- Keeps welding dust out of a robot joint, between its metal housing and its plastic cap.
- The housing's rim is a round wall, 110 mm outside and 101 mm inside, cut by a plane tilted 13.3° from square.
- The cap's rim is 2.4 mm wide and about 110 mm outside. Three screws on fixed pillars hold it parallel to the housing's rim, 2 mm away.
- The cap is a thin moulding and mustn't be bowed by the seal.
- The cap comes off for service; the seal should stay behind on the housing.
- Indoor temperatures, warm housing.
- 400 a year.

The screws fix the gap at 2 mm, so the seal has to be soft enough to fill it without pushing the cap away. I choose closed-cell EPDM foam, 3 mm thick, which the cap squeezes by a third. Solid rubber would load the thin cap far more for the same squeeze.

A tilted cut through a round wall is an ellipse. The ring is therefore about 109.6 × 112.6 mm outside and 101.4 × 104.2 mm inside. It stays 0.2 mm within both edges of the housing's wall, so small placing errors don't show. The cap's narrower rim still presses on a track about 2 mm wide.

The ring is flat and cut from sheet, which needs only a simple knife tool. Adhesive on one face keeps it on the housing when the cap is removed.

CAD program (build123d, mm):

```python
"""Large gasket."""

from types import SimpleNamespace
from build123d import *

XT60 = (7.2, 28, 4.2)
MR30 = (3.5, 22, 2.6)
THICK = SimpleNamespace(name="Thick", d=6.5, wire=3.3, power=(1.66, 0.4), bus=2.36, terminals=(11, 4, 5), plus_side=1, clip_w=7, clip_t=0.8, clip_screw=3, clip_reach=4.2)
LARGE = SimpleNamespace(
    name="Large", radius=55, wall=4.5, length=146, side=78, branch=72, branch_r=53, seam=(112, 138), side_wall=16,  # housing
    screw=4, washer=0.8, circle=43, lip=3, lip_r=49, band_r=51, pilot=36, spigot=7, spigot_wall=4, twist=11, window=11, rib_depth=12.5,  # keyhole coupling
    hub_r=38, hub=10, boss_r=19, flange_screw=5, flange_screws=12, flange_circle=26, flange_screw_l=12,  # output flange
    bore=47, race=35, case=30, gear=48, gear_bore=33.5, cup=32, wave=(33, 36, 44), unit_circle=42, unit_screws=12, unit_screw_l=50, oring=70,  # reducer
    plate=52, collar=56, bulkhead=66, carrier_r=37.5, floor=90.5, back=99.5,  # bearing plate and motor carrier
    stator_r=34.5, gap_r=21, stack=(59.5, 85.5), end_turn=4, lead_notch=16, motor_wire=2,  # motor
    bearing=(25, 37, 7), bearing_z=51, seal=(25, 32, 4), inner_seal=(20, 26, 4), shaft_r=14, shaft_end=11, shaft_bore=8.5, flats=(10.3, 9.7), nut=(27, 4), nut_pitch=1,  # rotor shaft
    brake_r=28, brake=14, brake_circle=24.5, brake_screw=3, brake_screw_l=20,  # brake
    mount_r=31.5, reader_r=23, ring_r=17, tail=(15, 21, 4),  # encoders, and the output shaft's bearing
    tube=(16, 12), sleeve=10, board=131.5, board_r=44, pillar_r=33,  # wire way and drive board
    lead=THICK, clip_r=11, terminal_r=35, lay_l=18,  # the leads through the shaft
    power_plug=XT60, motor_plug=MR30, motor_socket_r=14.5, side_socket=(16, -20), bus_sockets=((-15, 0), (33.5, -13)),  # sockets
    ratio=120, rated=140, peak=200, speed=150)  # N m and degrees a second
GASKET_T = 3
CUT = Mode.SUBTRACT


def seam_plane(s):
    low, high = s.seam
    return Plane(origin=(0, 0, (low + high) / 2), x_dir=(2 * s.radius, 0, high - low), z_dir=(low - high, 0, 2 * s.radius))


s = LARGE

stretch = 1 / seam_plane(s).z_dir.Z
with BuildPart() as part:
    with BuildSketch():
        for r, mode in ((s.radius - 0.2, Mode.ADD), (s.radius - s.wall + 0.2, CUT)):
            Ellipse(r * stretch, r, mode=mode)
    extrude(amount=GASKET_T)

result = part.part
```
